- Keeps a thruster's rotor from being pushed out of its bearings when the thrust reverses.
- Shaft: 4.92 mm, stainless, with a flat 2 mm from its axis, between 1.5 and 6.5 mm from the shaft's end.
- Runs against: the flange of a plastic plain bush, bore 5 mm, outside 11 mm, whose face lies 6.9 mm from the shaft's end. Play of 0.1 mm is set at assembly.
- Load: 50 N along the shaft at 3,500 rpm, lubricated by sea water.
- Around it: a fixed pocket of 15 mm bore.
- It has to come off with a hand key so that the rotor can be withdrawn.
- 160 a year.

A plain ring with a set screw is enough, and it lets the fitter set the play before tightening. It is turned from 316 bar, as it runs wet, and the 5 mm bore is reamed.

The outside is 12 mm. That covers the whole 11 mm flange, so the thrust spreads over π/4 x (11² − 5²) = 75 mm² at 0.7 MPa, and it leaves 1.5 mm all round in the pocket. It also suits the screw: from the rim to the shaft's flat is 6 − 2 = 4 mm, so an M3 x 4 ends flush and nothing sticks out while it turns.

At 6 mm long, the collar has its thread in the middle and puts the screw well within the flat. Small 0.3 mm chamfers on the outer edges keep burrs off the running face.

The part in CadQuery (millimetres):

```python
"""Shaft collar. z = 0 is its outer face, 0.8 mm in from the shaft's end; the face at z = 6 runs against the bush."""

import cadquery as cq

BUSH_BORE = 5
COLLAR_D = 12
COLLAR_L = 6

collar = (
    cq.Workplane("XY")
    .circle(COLLAR_D / 2)
    .extrude(COLLAR_L)
    .edges("%CIRCLE")
    .chamfer(0.3)
    .faces(">Z")
    .workplane()
    .hole(BUSH_BORE)
)

screw_hole = cq.Workplane("YZ", origin=(0, 0, COLLAR_L / 2)).circle(3 / 2).extrude(COLLAR_D)  # M3

result = collar.cut(screw_hole)
```
